- Ends the leg of a 1.8 kg drone: grips the ground, softens the touch and closes the tube.
- The leg is a carbon tube, 12 mm outside and 10 inside, cut square and upright in use. Its end is the datum.
- The tube must end 1.5 mm above the ground, which sets the aircraft's standing height.
- Load: 4.4 N standing; up to 50 N downward or 20 N sideways in a rough landing.
- It must stay on in flight, yet be replaced by hand when worn.
- Grass, tarmac and sun, 0 to 40 °C.
- 8,000 a year.

A plug that grips inside the tube needs neither glue nor a clip. But with the sole alone, a worn foot couldn't be pulled out by hand: the sole's rim has only 0.5 mm of straight side, 0.3 mm inside the tube's edge, and fingers find no hold. So a pull tab, 8 mm wide and 1 mm thick, leaves its edge level with its upper face and turns up beside the tube for 10 mm, 1 mm clear of it for a fingernail. The tab clears the ground by 0.5 mm. Its bend is rounded by 1 mm outside, to slide, and by 0.5 mm inside, so that it doesn't tear when it is folded down. While it stands upright, a sideways slide presses the tab against the tube, where one that lay flat would catch and drag the foot off. The plug is 10.6 mm across in a 10 mm bore and 8 mm long. A 6 mm hollow leaves a 2.3 mm wall that can yield inward as it enters. The tip tapers to 9.2 mm, so it finds the bore. In EPDM of about 60 Shore A, with a modulus near 4 MPa, the plug presses on some 200 mm² of bore with about 0.2 MPa, or 40 N. At a friction of 0.5 to 1 it lets go at 20 to 40 N, a firm pull with finger and thumb. That puts 2.5 to 5 MPa on the tab's 8 mm², and such rubber breaks at about 10.

The sole is 1.5 mm thick, as the standing height asks, and 11.4 mm across. Apart from the tab, it stays 0.3 mm inside the tube's outer edge, so it doesn't catch when the leg slides sideways. Its lower edge is rounded by 1 mm. In a 50 N landing the tube presses on a ring of about 23 mm², or 2 MPa, which rubber takes for a moment.

EPDM stands sun and weather. The foot is pressed from a weighed charge in a simple mould, with the flash at the sole's upper edge and round the tab at the same height. The tab's upright part fills a slot in the mould's upper half, which needs a vent at its end.

CAD program (build123d, mm):

```python
"""Foot, upright as in use: z = 0 is the ground, and the tube's end, the datum, is at z = 1.5."""

from functools import cache
from build123d import *

SOLE_D, SOLE_H, PLUG_D, PLUG_H, PLUG_BORE = 11.4, 1.5, 10.6, 8, 6
LEG_D = 12  # the tube, outside
TAB_W, TAB_T, TAB_H, TAB_GAP = 8, 1, 10, 1  # pull tab: its height above the sole, and its gap to the tube


@cache
def make_foot():
    with BuildPart() as foot:
        with BuildSketch(Plane.XZ):
            Polygon((0, 0), (SOLE_D / 2, 0), (SOLE_D / 2, SOLE_H), (PLUG_D / 2, SOLE_H), (PLUG_D / 2, SOLE_H + PLUG_H - 1.5), (PLUG_D / 2 - 0.7, SOLE_H + PLUG_H),
                    (PLUG_BORE / 2 + 0.1, SOLE_H + PLUG_H), (PLUG_BORE / 2, SOLE_H + 1), (0, SOLE_H + 1), align=None)
        revolve(axis=Axis.Z)
        fillet(foot.edges().sort_by(Axis.Z)[0], 1)
        # The pull tab leaves the sole's edge and turns up beside the tube
        inner, outer, under = LEG_D / 2 + TAB_GAP, LEG_D / 2 + TAB_GAP + TAB_T, SOLE_H - TAB_T
        with BuildSketch(Plane.XZ) as section:
            Polygon((0, under), (outer, under), (outer, SOLE_H + TAB_H), (inner, SOLE_H + TAB_H), (inner, SOLE_H), (0, SOLE_H), align=None)
            fillet(section.vertices().sort_by_distance((outer, under))[:1], TAB_T)
            fillet(section.vertices().sort_by_distance((inner, SOLE_H))[:1], TAB_T / 2)
        extrude(amount=TAB_W / 2, both=True)
    return foot.part


result = make_foot()
```
